- Closes the electronics tub of a spraying drone against jets of water. A satellite receiver with compass works underneath.
- Datum: middle of the tub's rear rim; forward, sideways, up.
- Rim outline: ±125 mm from 0 to 84 forward, ±72 at 170, a point at 190. The rim is level to 84 mm, then rises evenly to 42 mm at the point.
- Seal on the rim: 2.5 mm rubber, to be squeezed to 2 mm.
- Six M3 bosses: (20, ±118), (102, ±101) and (168, ±40), with tops 3, 13 and 39 mm up.
- Receiver: 54 mm across, centre 74 forward, top 77.5 up.
- Behind, a lift-out tank leans over the tub. Its face runs from 5 mm behind the datum at 5 up to 44 forward at 94 up.
- Strong sun, pesticide. 3,000 a year.

Satellite signals must pass and the compass wants no metal near it, so the cover is plastic. ASA stands the sun without paint. One moulding parted along the rim gives a continuous sealing edge.

The shape is a faceted hood with a 2.2 mm skin. Its rear face runs parallel to the tank, a little over 4 mm away, so the tank lifts out freely. From there the roof falls to the nose. The receiver keeps 5 mm to the skin at its closest point, under the front slope.

The edge stands 2 mm above the rim, and the screws draw the cover down on the bosses. They set the squeeze of the seal, 0.5 of 2.5 mm, and not the fitter's hand. Each screw sits in a 7.8 mm well with a sealing washer. The holes are 3.9 mm for M3, which leaves room for the different shrinkage of cover and tub. The gate is on the rear edge, where the tank hides it.

The cover has eight wells, two more than the brief has bosses. The two at (7, ±50) hold the rear edge down. With the six alone, the screws stand 80 to 90 mm apart elsewhere, but 236 mm there, and between them the rubber pushes the leaning 2.2 mm skin up and out, so the squeeze fades toward the middle and jets can get in. The two wells leave 100 mm between them and 69 mm to the corner screws. Much closer together, their bosses would run into the deck over the electronics.

The tub's designer is asked for a boss with an M3 insert under each of the two, with its top 3 mm up and 7.2 mm across, so that it clears the seal. It stands on the tub's floor, along the rear wall, and passes the edge of the distribution board. The board's designer is asked for a notch round each, 11 mm wide and 5.5 mm deep.

The model, in CadQuery:

```python
"""Front cover. The datum, the middle of the tub's rear rim, lies at (144, 0, 520); x forward, y to the left, z up."""

import math
import cadquery as cq

SKIN = 2.2
SKIN_R = SKIN / 2
HALF = 125
TUB_X, TUB_RIM, TUB_KINK = 144, 520, 228
TUB_CHEEK = (314, 72)
TUB_TIP = (334, 0, 562)
GASKET_GAP = 2
COVER_LIP = 5
COVER_SHOULDER = (193, 59, 614)
FRONT_SCREWS = [(164, 118), (246, 101), (312, 40), (151, 50)]  # the last holds the long rear edge down on the seal
COVER_HOLE_D = 3.9
WASHER_WELL_D = 7.8
SIDES = (1, -1)


def tan(angle):
    return math.tan(math.radians(angle))


def both(points):
    """The points of the left side, then those of the right, in order round an outline."""
    return [*points, *((x, -y) for x, y in reversed(points) if y)]


def pegs(spots, d, z0, z1, draft=0):
    """Round bosses or holes of diameter d at z0; they narrow toward z1 by the draft, or widen if it is negative."""
    high = z1 - z0
    if draft:
        peg = cq.Solid.makeCone(d / 2, d / 2 - high * tan(draft), high)
    else:
        peg = cq.Solid.makeCylinder(d / 2, high)
    return cq.Workplane("XY", origin=(0, 0, z0)).pushPoints(spots).eachpoint(lambda loc: peg.moved(loc), True)


def faceted(facets, inside, wall=0):
    """The body round a point that flat facets of three corners each enclose, less a wall."""
    body = cq.Workplane("XY").box(900, 900, 900).translate(inside)
    seen = []
    for side in SIDES:
        for corners in facets:
            a, b, c = (cq.Vector(x, side * y, z) for x, y, z in corners)
            out = (b - a).cross(c - a).normalized()
            out = out if out.dot(a - cq.Vector(inside)) > 0 else out * -1
            if all((out - other).Length > 1e-6 for other in seen):
                seen.append(out)
                outside = cq.Workplane(cq.Plane(origin=a - out * wall, normal=out)).rect(3000, 3000).extrude(1500)
                body = body.cut(outside)
    return body


def level(z):
    return (0, 0, z), (1, 0, z), (0, 1, z)


def rim_z(x):
    return TUB_RIM + max(x - TUB_KINK, 0) * (TUB_TIP[2] - TUB_RIM) / (TUB_TIP[0] - TUB_KINK)


TUB_PLAN = both([(TUB_X, HALF), (TUB_KINK, HALF), TUB_CHEEK, TUB_TIP[:2]])


def above_rim(lift=0):
    """All that lies over the tub's rim, which rises toward the nose."""
    outline = [(0, TUB_RIM + lift), (TUB_KINK, TUB_RIM + lift), (500, rim_z(500) + lift), (500, 800), (0, 800)]
    return cq.Workplane("XZ").polyline(outline).close().extrude(400, both=True)


def boss_top(x):
    return round(rim_z(x + 6) + GASKET_GAP + 1)


def front_cover_body(wall=0):
    rim = [(x, y, rim_z(x) + COVER_LIP) for x, y in TUB_PLAN[:4]]
    rear = ((TUB_X, 0, rim[0][2]), rim[0], COVER_SHOULDER)
    lips = [
        ((*a, rim_z(a[0])), (*b, rim_z(b[0])), (a[0] + (220 - a[0]) * 0.002, a[1] * 0.998, rim_z(a[0]) + COVER_LIP))
        for a, b in zip([TUB_PLAN[-1], *TUB_PLAN[:3]], TUB_PLAN[:4])
    ]
    top = (rim[2], rim[3], COVER_SHOULDER)
    sides = [(rim[0], rim[1], COVER_SHOULDER), (rim[1], rim[2], COVER_SHOULDER)]
    return faceted([level(500), rear, *sides, top, *lips], (220, 0, 540), wall)


hollow = front_cover_body(SKIN).edges().fillet(SKIN_R)
for x, y in FRONT_SCREWS:
    hollow = hollow.cut(pegs(both([(x, y)]), WASHER_WELL_D + 3, boss_top(x), 620, draft=-1))

cover = front_cover_body().cut(hollow).intersect(above_rim(GASKET_GAP))
for x, y in FRONT_SCREWS:
    cover = cover.cut(pegs(both([(x, y)]), WASHER_WELL_D, boss_top(x) + 2, 620, draft=-1))
    cover = cover.cut(pegs(both([(x, y)]), COVER_HOLE_D, boss_top(x) - 1, boss_top(x) + 3))

result = cover
```
